We need the member that joins two frame posts along one side of an inspection robot and carries the cross straps under its sensor tower. Take the front post's centre as y 0 and the post tops as z 0.

The posts are 25 mm square mild steel, centred at y 0 and −275. Three steel straps, each 30 wide, lie across at y 0, −145 and −275, with their undersides at z 25. A plastic splash wall is sealed flat against the outer side, in line with the posts' outer faces. The tower weighs up to 25 kg and sees 3 g, half of it on this side; assume all of that, 370 N, lands on the middle strap. It sits in a damp, dusty bay. Make 120 a year.

The height is set at 25 mm, and the outer side has to be flat and flush with the posts. Square tube of 25 mm gives both with nothing but two saw cuts. It is S235, so it welds to posts and straps and is coated with the frame.

Treated as a beam on two supports, the middle strap's load gives 370 × 145 × 130 / 275 = 25,400 N mm. A wall of 1.2 mm has a section modulus of roughly 800 mm³, so the stress is near 30 MPa. Solid bar would weigh 1.5 kg against less than 0.3.

I cut it 305 long. That is 15 mm past each post's centre, so the end straps lie on it over their full 30 mm width.

The model, in OpenSCAD:

```openscad
// Top rail, drawn along z, which points forward; x is up.
//
// The origin is the middle of the rear end: y -290, z 12.5 in the brief's terms.
// STRAP_Y counts from the robot's drive axle, 70 mm behind the front post's centre.

$fn = 96;

TUBE = 25;
TUBE_WALL = 1.2;
TUBE_R = 3;
STRAP_Y = [70, -75, -205];
STRAP_W = 30;
TOP_RAIL_L = STRAP_Y[0] - STRAP_Y[2] + STRAP_W;

module rounded_square(size, r) {
    offset(r = r)
        square(size - 2 * r, center = true);
}

linear_extrude(height = TOP_RAIL_L)
    difference() {
        rounded_square(TUBE, TUBE_R);
        rounded_square(TUBE - 2 * TUBE_WALL, TUBE_R - TUBE_WALL);
    }
```
